- The hinge pin of one drone propeller blade. The blade turns on it by hand or as the rotor spins up.
- Datum: underside of the propeller hub, z = 0.
- Hub: 5 mm thick, 7.0 mm hole, with a recess 10 mm wide and 1.2 mm deep underneath. Nothing may stand below z = 0.
- Blade root: 7.2 mm bore, between z = 5.5 and 11.5, with thin washers above and below.
- Bridge on top: underside at z = 12.6, with a 7.0 mm socket whose floor is at z = 14.1. The pin sets the bridge's height. An M4 countersunk screw comes down through the bridge and reaches 9 mm past that floor.
- Load: 1.7 kN sideways from the blade at 6,000 rpm.
- Wet with spray, no lubrication.
- 3,600 a year.

With 1.7 kN on it, the pin needs holding at both ends. Fixed in the hub alone, it would bend with 1,700 × 3.5 = 6 N m, or about 200 N/mm² on its 29.5 mm³ modulus, which is where 303 starts to yield. With the bridge as well, the moment is about 1,700 × 3.5 × 4.1 / 7.6 = 3.2 N m and the stress 109 N/mm².

I turn it from 303 stainless: it resists the spray and cuts cleanly at this number.

The seat is 7.03 mm, a press fit in the hub. Above z = 5 the journal is 6.96 mm, so the blade turns freely and the end enters the bridge's socket. The pin is 14.1 mm long and meets the socket's floor, so the screw clamps metal on metal and not the blade.

A 9.6 x 1.2 mm head lies in the recess and stops the screw from drawing the pin upward. The bore runs right through, threaded M4 for the top 11 mm.

The part in FreeCAD (millimetres):

```python
"""Blade pin. Pressed into the hub from below and let into the bridge, it carries the blade in double shear. The pivot screw draws the bridge onto its end."""

import FreeCAD as App
import Part
from FreeCAD import Vector

MOTOR_H = 35
ROOT_T = 6
SHIM_T = 0.5
WAVE_T = 0.6
PIN_D = 7
PIN_GRIP = 0.03
PIN_PLAY = 0.04
PIN_HEAD_D = 9.6
PIN_HEAD_H = 1.2
PIN_SOCKET = 1.5
PIN_THREAD = 11
HUB_T = 5
BRIDGE_Z = MOTOR_H + HUB_T + 2 * SHIM_T + ROOT_T + WAVE_T
PIN_L = BRIDGE_Z + PIN_SOCKET - MOTOR_H


def turned(points):
    """The half section (radius, height) of a round piece."""
    half = [Vector(r, 0, z) for r, z in points]
    return Part.Face(Part.makePolygon(half + half[:1]))


def pin_outside():
    """From the top down: the blade's journal, the hub's seat, the head."""
    journal, seat = (PIN_D - PIN_PLAY) / 2, (PIN_D + PIN_GRIP) / 2
    return [(journal - 0.3, PIN_L), (journal, PIN_L - 0.3), (journal, HUB_T), (seat, HUB_T - 0.3), (seat, PIN_HEAD_H), (PIN_HEAD_D / 2, PIN_HEAD_H), (PIN_HEAD_D / 2, 0)]


pin = turned([*pin_outside(), (3.3 / 2, 0), (3.3 / 2, PIN_L - PIN_THREAD), (4 / 2, PIN_L - PIN_THREAD), (4 / 2, PIN_L)]).revolve(Vector(0, 0, 0), Vector(0, 0, 1), 360)

result = pin
Part.show(result)
```
